One deck holds one pole of a 440 V, 25 A switch. Five stack at 13 mm pitch: 500,000 a year. Datum: front face z = 0, shaft axis; all is symmetrical about x and y.

- Cam: journal Ø8 to z = 1.95, then radius 7.5.
- Followers: 2.4 wide, z 1.95 to 12.85, sliding along y out to 21.0. Their arms, out to x = ±6.4 at z 7.95 to 9.45, keep the springs in.
- Bridges: 14.6 x 5.2 x 1, centred on z = 5.8, their undersides moving between y = 15.6 and 17.6.
- Springs: Ø4 at x = ±4.8, seated at y = 21.2, 3.8 N each.
- Terminals: 1 thick, outer face x = 9.5, y 4.6 to 12.6, z 3.2 to 14.4; legs inward at y 13.4 to 14.4.
- Their screws: from the sides at y = 9.3, z = 8.8, heads Ø7, tips in to x = 4.1, to be kept captive.
- Wire clamps, under the screws' heads: y 5.9 to 12.7, z 4.0 to 13.6.
- Wires: up to 4 mm², from above and below.
- Tie bars: 6.6 wide, x 12.4 to 17.75, then 5.6 wide to 18.9.

Field 48 x 48. Flame-retardant.

Five hundred thousand a year, with live metal inside, points to moulding in PA6-GF30 V0. The rooms for cam, followers, bridges, springs and terminals all open to the rear. The core therefore pulls along the axis, with 0.6° of draft, and assembly runs the same way. Only the wire pockets need slides.

The floor, 1.8 mm thick round the cam, parts neighbouring poles, and its Ø8.3 hole is the cam's bearing. The follower guides are 2.9 mm wide at the rear. The outside is Ø46.5, cut to 38 wide, which leaves about 1.5 mm behind each spring's axis.

The terminals stand 1.4 mm out of the rear. Recesses 1.5 mm deep in the next front face take them, and tongues 0.9 mm thick nest there too.

Screw heads lie in tunnels 7.3 wide, but the outer arches are only 6.2 wide, so the screws cannot fall out. A rib behind each terminal takes the screwdriver's push.

CAD program (build123d, mm):

```python
"""Deck."""

from math import radians, tan
from build123d import *

DRAFT = 0.6  # degrees, on moulded walls
LEAN = tan(radians(DRAFT))
PLAY = 0.15  # a side, in bearings, and between moulded walls and what they hold
SLIP = 0.1  # a side, in seats
ROOM = 0.25  # a side, in drafted guides
OVERLAP = 0.5  # of cuts that run into each other
PITCH = 13
BODY_D = 46.5
BODY_W = 38
FLOOR, SKIN = 1.8, 1.1
SCREW_Y, SCREW_Z, ARCH_W = 9.3, 8.8, 6.2
POCKET_X, POCKET_Z, SHROUD_X, SHROUD_END, SHROUD_Y, SHROUD_R = 9.5, 3.3, 15, 18, 16, 14
CROWN_X, CROWN_Y, CROWN_R = 7, 18.6, 4  # the crown is rounded into each wire pocket
VENT_X, VENT_Y, VENT_DEPTH, VENT_WALL, VENT_R = (4, 7.5), (14.8, 21), 2, 1.5, 1  # corings ahead of the spring seats
CAM_ROOM, TIP_ROOM, WEB_CORING = 8, (5.8, 6.8), (9.3, 11, 0, 3)
THRUST_RIB = (11.7, 12.7)  # behind each terminal, against the screwdriver's push
WIRE_RAMP = (11.5, 13)  # leads the wire under the clamp
DIMPLE_W, DIMPLE_Y, DIMPLE_DEPTH = 4.8, (17, 21.6), 0.8
WING_DEPTH, WING_TOP, WING_STEP = 1.5, 13.2, 0.8  # recesses in the front face
LAND_X = 13  # a land in each recess holds the rear edge of the terminal ahead
TONGUE_T, TONGUE_H = 0.9, 0.85
STRIP_W = 5.6
BAR_W = 6.6
BAR_X = 12.4
CAM_JOURNAL = 8
STRIP_T = 1
TERMINAL_W = 11.2
FOOT_Y = 4.6
LEG_Y = 13.4
LEG_END = 2.5
TERMINAL_SCREW = (3.5, 7, 7, 2.6)
TIP_X = 4.8
TIP_H = 0.6
LIFT, BRIDGE_L, BRIDGE_W = 2, 14.6, 5.2
BRIDGE_Y = LEG_Y + STRIP_T + 2 * TIP_H + LIFT  # its underside at OFF
CONTACT_Z = SCREW_Z - (TERMINAL_W - BRIDGE_W) / 2  # deep in the deck, for 6.3 of creepage through its seam
FOLLOWER_T = 2.4
OVERTRAVEL = 0.2
GUIDE_X = 2.9
SEAT_Y, WEAR = 21.2, 0.6  # the springs' seat; room under the closed bridge
CONTACT_SPRING = dict(wire=0.35, outer=4, active_coils=3.3, free_length=6.7, fitted_length=SEAT_Y - BRIDGE_Y - STRIP_T)
CHANNEL_Y = BAR_W / 2 + PLAY
WING_Y = FOOT_Y - PLAY
SLOT_X = POCKET_X - STRIP_T - PLAY
KEEPER_Z = CONTACT_Z + CONTACT_SPRING["outer"] / 2 + PLAY


def drafted(sketch, start, end):
    """Prisms of a sketch from z = start to z = end, which narrow toward the end."""
    neutral = Plane((0, 0, start), z_dir=(0, 0, end - start))
    prisms = [Solid.extrude(Pos(0, 0, start) * face, (0, 0, end - start)) for face in sketch.faces()]
    return [p.draft([f for f in p.faces() if abs(f.normal_at().Z) < 0.5], neutral, DRAFT) for p in prisms]


def quarters(x0, x1, y0, y1, mode=Mode.ADD):
    """Sketches a rectangle and its mirror images about both axes."""
    with GridLocations(x0 + x1, y0 + y1, 2, 2):
        Rectangle(x1 - x0, y1 - y0, mode=mode)


def body_outline():
    with BuildSketch() as outline:
        Circle(BODY_D / 2)
        Rectangle(BODY_W, BODY_D + 2, mode=Mode.INTERSECT)
        quarters(BAR_X - PLAY, BODY_W / 2 - SKIN, 0, CHANNEL_Y, Mode.SUBTRACT)
        quarters(BAR_X, BODY_W, 0, STRIP_W / 2 + PLAY, Mode.SUBTRACT)
    return outline.sketch


def front_recesses():
    """In the front face: they take the tongues, terminals and wires of the piece ahead."""
    with BuildPart() as recesses:
        with BuildSketch():
            quarters(SLOT_X, BODY_W / 2 - SKIN, WING_Y, WING_TOP)
            quarters(POCKET_X + PLAY, LAND_X, WING_Y + TONGUE_T + 2 * SLIP, WING_TOP, Mode.SUBTRACT)
        extrude(amount=WING_DEPTH)
        with BuildSketch():
            quarters(POCKET_X, SHROUD_X, WING_Y, BODY_D / 2)
        extrude(amount=WING_STEP)
    return recesses.part


def tongues():
    with BuildSketch() as ribs:
        quarters(POCKET_X + 2 * PLAY, BODY_W / 2 - SKIN - PLAY, WING_Y + SLIP, WING_Y + SLIP + TONGUE_T)
    return ribs.sketch


def shroud_reliefs():
    """What the wire pockets take off above the rounded shrouds of the terminal screws."""
    with BuildPart() as relief:
        with BuildSketch(Plane.YZ.offset(SHROUD_X - OVERLAP)):
            Polygon((SCREW_Y, POCKET_Z + 2 * PLAY), (BODY_D / 2, POCKET_Z), (BODY_D / 2, PITCH), (SCREW_Y, PITCH), align=None)
            with Locations((SHROUD_Y - SHROUD_R, SCREW_Z)):
                Circle(SHROUD_R, mode=Mode.SUBTRACT)
        extrude(amount=SHROUD_END - SHROUD_X + OVERLAP)
        mirror(about=Plane.YZ)
        mirror(about=Plane.XZ)
    return relief.part


guide, chamber = FOLLOWER_T / 2 + ROOM, BRIDGE_L / 2 + ROOM
plate_z, lane_z = SCREW_Z - TERMINAL_W / 2 - SLIP, 2 * SCREW_Z - PITCH - WING_STEP
leg_top, seat_y = LEG_Y + STRIP_T + PLAY, SEAT_Y + (PITCH - CONTACT_Z) * LEAN
tunnel = TERMINAL_SCREW[2] + 2 * PLAY
pocket_y = SCREW_Y - tunnel / 2 - PLAY
spring_r = CONTACT_SPRING["outer"] / 2 + PLAY
with BuildPart() as deck:
    add(drafted(body_outline(), PITCH, 0))
    with BuildSketch(mode=Mode.PRIVATE) as pockets:  # for the wires
        quarters(CROWN_X, POCKET_X, CROWN_Y, BODY_D / 2)
        with GridLocations(2 * (POCKET_X - CROWN_R), 2 * CROWN_Y, 2, 2):
            Circle(CROWN_R, mode=Mode.SUBTRACT)
        quarters(POCKET_X, SHROUD_X, pocket_y, BODY_D / 2)
        quarters(POCKET_X - OVERLAP, POCKET_X, pocket_y, leg_top)
    add(drafted(pockets.sketch, PITCH, POCKET_Z), mode=Mode.SUBTRACT)
    with BuildPart():  # the pockets' floors rise to the clamps' edges, and hold the terminals' front edges
        with BuildSketch(Plane.YZ.offset(POCKET_X)):
            Polygon((WIRE_RAMP[1], POCKET_Z), (WIRE_RAMP[0], lane_z), (WING_Y, lane_z), (WING_Y, POCKET_Z), align=None)
        extrude(amount=SHROUD_X - POCKET_X)
        mirror(about=Plane.YZ)
        mirror(about=Plane.XZ)
    with BuildSketch(mode=Mode.PRIVATE) as middle:  # cam room and follower guides
        Circle(CAM_ROOM)
        quarters(0, guide, 0, seat_y)
        quarters(GUIDE_X, TIP_ROOM[0], 0, SCREW_Y)
        quarters(*WEB_CORING)
    add(drafted(middle.sketch, PITCH, FLOOR), mode=Mode.SUBTRACT)
    for floor, rooms in (
        (plate_z, [(SLOT_X, POCKET_X + PLAY, WING_Y, leg_top), (GUIDE_X, POCKET_X, TIP_ROOM[1], THRUST_RIB[0]),  # terminal's plate, screw's tip
                   (GUIDE_X, POCKET_X, THRUST_RIB[1], leg_top), (LEG_END - PLAY, chamber, LEG_Y - PLAY, BRIDGE_Y),  # its leg, contact chamber
                   (0, chamber, BRIDGE_Y - LIFT - WEAR, BRIDGE_Y + STRIP_T + OVERTRAVEL + 2 * SLIP)]),
        (CONTACT_Z - spring_r, [(TIP_X - spring_r, TIP_X + spring_r, BRIDGE_Y, seat_y)]),  # spring seats
        (KEEPER_Z - ROOM, [(0, TIP_X, BRIDGE_Y, seat_y)]),  # followers' arms
    ):
        with BuildSketch(mode=Mode.PRIVATE) as level:
            for corners in rooms:
                quarters(*corners)
        add(drafted(level.sketch, PITCH, floor), mode=Mode.SUBTRACT)
    add(shroud_reliefs(), mode=Mode.SUBTRACT)
    # Tunnels for the screws' heads, and the narrower arches that keep them captive
    for width, x0, x1 in ((tunnel, SHROUD_X - OVERLAP, BODY_W / 2 - SKIN), (ARCH_W, SHROUD_X, BODY_W)):
        with BuildPart(mode=Mode.SUBTRACT):
            with BuildSketch(Plane.YZ.offset(x0)):
                with Locations((SCREW_Y, SCREW_Z)):
                    Circle(width / 2)
                    Trapezoid(width, PITCH - SCREW_Z, 90 + DRAFT, align=(Align.CENTER, Align.MIN))
            extrude(amount=x1 - x0)
            mirror(about=Plane.YZ)
            mirror(about=Plane.XZ)
    extrude(Pos(0, 0, PITCH) * tongues(), TONGUE_H)
    # Front face
    add(front_recesses(), mode=Mode.SUBTRACT)
    with BuildSketch(mode=Mode.PRIVATE) as vents:
        quarters(*VENT_X, *VENT_Y)
        Circle(BODY_D / 2 - VENT_WALL, mode=Mode.INTERSECT)
        fillet(vents.vertices().group_by(lambda v: abs(v.X))[-1], VENT_R)
    add(drafted(vents.sketch, 0, VENT_DEPTH), mode=Mode.SUBTRACT)
    with BuildSketch():
        quarters(0, DIMPLE_W / 2, *DIMPLE_Y)
    extrude(amount=DIMPLE_DEPTH, mode=Mode.SUBTRACT)
    Hole(CAM_JOURNAL / 2 + PLAY)

result = deck.part
```
